- Job: the hand control that turns a captive nut to tilt a laser head finely.
- Datum: the nut's vertical axis and its lower end.
- Nut: 11.96 mm across. Its lower 9.5 mm hangs below a fixed plate. A flat faces the rear, 5.7 mm from the axis, 4.3 mm high, centred 3 mm up.
- The knob also keeps the nut from lifting by more than 0.3 mm.
- Plate above: reaches 22 mm to each side of the axis, but only 9.5 mm behind it. Fingers come from the rear.
- A table may lie 0.5 mm below the datum. The stand's base begins 32 mm in front of the axis.
- Nine turns each way; 0.15 N·m running, 1 N·m against the stops.
- Must come off for service. Indoors, wiped with alcohol.
- 200 a year.

Fingers come from the rear and grip what stands out behind the plate, so the diameter decides the grip. At 40 mm the rim projects 10.5 mm there and stays 2 mm inside the plate's sides.

The knob is turned from 6061 and anodised, with a 0.8 mm pitch knurl and 0.7 mm edge chamfers. The disc is 8.5 mm thick. A 16 mm hub rises another 0.8 mm and ends 0.2 mm below the plate, so it holds the nut down, and if anything touches, it is the small hub and not the wide disc.

The 12 mm bore goes right through. An M3 set screw, 3 mm above the lower face, presses on the nut's flat. Its thread is 7 mm long; from there a 3.4 mm hole leads the key in from the rim.

The part in FreeCAD (millimetres):

```python
"""Pitch knob."""

import FreeCAD as App
import Part
from FreeCAD import Vector
from math import cos, pi, sin

CLEAR = {2.5: 2.7, 3: 3.4, 4: 4.5}
TAP_DEPTH = 7
NUT_D = 12
PITCH_KNOB_D = 40
PITCH_KNOB_T = 8.5
HUB_D = 16
HUB_H = 0.8
KNURL_PITCH, KNURL_DEPTH, KNOB_EDGE, LOCK_Z = 0.8, 0.2, 0.7, 3

UP = Vector(0, 0, 1)
REAR = Vector(-1, 0, 0)
d = PITCH_KNOB_D
height = PITCH_KNOB_T
bore = NUT_D
depth = PITCH_KNOB_T + HUB_H

r, teeth = d / 2, 4 * round(pi * d / KNURL_PITCH / 4)
knurl = [Vector(reach * cos(pi * k / teeth), reach * sin(pi * k / teeth), 0) for k, reach in enumerate([r, r - KNURL_DEPTH] * teeth)]
part = Part.Face(Part.makePolygon(knurl + [knurl[0]])).extrude(UP * height)

# bevelled edges
edge_r, middle_r = r - KNOB_EDGE, r - KNOB_EDGE + height / 2
lower = Part.makeCone(edge_r, middle_r, height / 2)
upper = Part.makeCone(middle_r, edge_r, height / 2, Vector(0, 0, height / 2))
part = part.common(lower.fuse(upper))

part = part.fuse(Part.makeCylinder(HUB_D / 2, depth)).removeSplitter()
part = part.cut(Part.makeCylinder(bore / 2, depth))
part = part.cut(Part.makeCylinder(3 / 2, r, Vector(0, 0, LOCK_Z), REAR))  # set screw
part = part.cut(Part.makeCylinder(CLEAR[3] / 2, r, Vector(-bore / 2 - TAP_DEPTH, 0, LOCK_Z), REAR))

result = part
Part.show(result)
```
